Each of the twelve teeth in a servo motor carries one coil, with four in series per phase. Work out the winding for one tooth; x runs outward from the motor's axis, y across the tooth.

- Former: the insulated tooth, 7.5 mm wide and 87.5 mm long over its ends, edges rounded 1.25 mm. The wire may lie from x = 27.4 to 37.35.
- The next coil begins beyond a plane 15° from the tooth's centre.
- A roof lies 8.4 mm above each end of the 80 mm stack.
- Both ends leave at the rear, through slits in the end cap's outer wall that begin 2.8 mm above the stack, and pass a board at x = 38.1, y = 4.3 and −7.6, whose top is 11.2 mm above the stack.
- Each turn per tooth gives the motor 0.0314 N m/A. It must hold 6.3 N m at 7 A, with the least resistance.
- 24,000 coils a year.

Torque sets the turns: 28 would give 28 × 0.0314 × 7 = 6.15 N m, and 29 give 6.37 N m. More turns would only add resistance and voltage.

The wire is enamelled copper of 1.0 mm, laid at 1.1 mm pitch by a winder, so that nine turns fill the length of the slot. The slot narrows toward the axis, so the layers do too: 9, 8, 7 and 5 turns. The short last layer lies near the outer wall, where the slot is widest, and stays clear of the next coil.

The wire runs straight down the flanks and does all its stepping on the heads, so the layers lie straight on one another in the slot. Three legs are drawn over an empty place, though: the last of the first and of the second layer on the −y flank, and the last of all on the +y flank. The winder's pull can draw them 1.1 mm in, and the finish after them. That takes them further from the next coil; the finish is then bent back out to y = −7.6 where it leaves. The highest head reaches 8.1 mm above the stack, 0.3 mm under the roof. An even number of layers brings the finish back to the outer wall, on the flank opposite the start. Both ends step 1.3 mm outward and rise to 12 mm, 0.8 mm above the board for soldering.

CAD program (CadQuery, mm):

```python
"""Stator coil. z = 0 is the front end of the stack, and STACK_Z that end's place in the motor."""

import math

import cadquery as cq

STACK_Z, STACK_L = 36.5, 80
STACK_END = STACK_Z + STACK_L
TOOTH_W = 7
YOKE_X = 37.6
LINER_T, LINER_OVERHANG = 0.25, 2.5
CAP_SADDLE_R = 1.25
RING_ROOF_Z = 8.4
RING_ROOF_T = 1.2
WIRE_D, ENAMEL = 1, 0.01  # grade 2 wire is 1.09 over its enamel, which is drawn thinner
WIRE_PITCH = 1.1  # from turn to turn and from layer to layer
LAYERS = (range(0, 9), range(7, -1, -1), range(1, 8), range(4, -1, -1))  # places from the yoke inward
WIRE_X = YOKE_X - LINER_T - WIRE_PITCH / 2
WIRE_Y = TOOTH_W / 2 + LINER_T + WIRE_PITCH / 2
HEAD_R = CAP_SADDLE_R + WIRE_PITCH / 2
JOG, JOG_Z, JOG_R = 1.3, 2.85, 1.5  # each end steps out into its slit
COIL_ENDS = ((WIRE_X + JOG, WIRE_Y), (WIRE_X + JOG, -WIRE_Y - (len(LAYERS) - 1) * WIRE_PITCH))  # start, finish
COIL_LEG_ENDS = (-LINER_OVERHANG, STACK_L + LINER_OVERHANG)
BOARD_T = 1.6
BOARD_Z = STACK_END + RING_ROOF_Z + RING_ROOF_T
BOARD_TOP = BOARD_Z + BOARD_T
COIL_TOP = BOARD_TOP + 0.8 - STACK_Z


def coil_legs():
    """The straight legs in the order of winding, down one flank and up the other: x, y, and the radius of the bends at their ends.

    The wire steps along the tooth on the rear head. It climbs a layer on the front one, but onto the short last layer on the rear one.
    """
    legs = []
    for layer, places in enumerate(LAYERS):
        for place in places:
            climbs = place == places[-1] and layer < len(LAYERS) - 2
            for side, level in ((1, layer), (-1, layer + climbs)):
                legs.append((WIRE_X - place * WIRE_PITCH, side * (WIRE_Y + level * WIRE_PITCH), HEAD_R + level * WIRE_PITCH))
    return legs


def coil_crowns():
    """The z of each head's flat crown, front and rear by turns."""
    legs = coil_legs()
    return [COIL_LEG_ENDS[k % 2] + (1 if k % 2 else -1) * max(leg[2], after[2]) for k, (leg, after) in enumerate(zip(legs, legs[1:]))]


def rounded_path(corners):
    """A wire through corners, each a point and the radius of its bend."""
    points = [cq.Vector(*point) for point, _ in corners]
    edges, at = [], points[0]
    for before, corner, after, (_, radius) in zip(points, points[1:], points[2:], corners[1:]):
        into, out = (corner - before).normalized(), (after - corner).normalized()
        reach = radius * math.tan(into.getAngle(out) / 2)
        bend_start, bend_end = corner - into * reach, corner + out * reach
        edges.append(cq.Edge.makeLine(at, bend_start))
        edges.append(cq.Edge.makeTangentArc(bend_start, into, bend_end))
        at = bend_end
    edges.append(cq.Edge.makeLine(at, points[-1]))
    return cq.Wire.assembleEdges(edges)


legs, crowns = coil_legs(), coil_crowns()
start, finish = [
    [((x, y, COIL_TOP), 0), ((x, y, STACK_L + JOG_Z + JOG), JOG_R), ((WIRE_X, y, STACK_L + JOG_Z), JOG_R)]
    for x, y in COIL_ENDS
]
heads = []
for k, crown in enumerate(crowns):
    for x, y, r in legs[k:k + 2]:
        heads.append(((x, y, crown), r))
path = rounded_path(start + heads + finish[::-1])

result = (
    cq.Workplane("XY", origin=(*COIL_ENDS[0], COIL_TOP))
    .circle(WIRE_D / 2 + ENAMEL)
    .sweep(path, transition="transformed", clean=False)
)
```
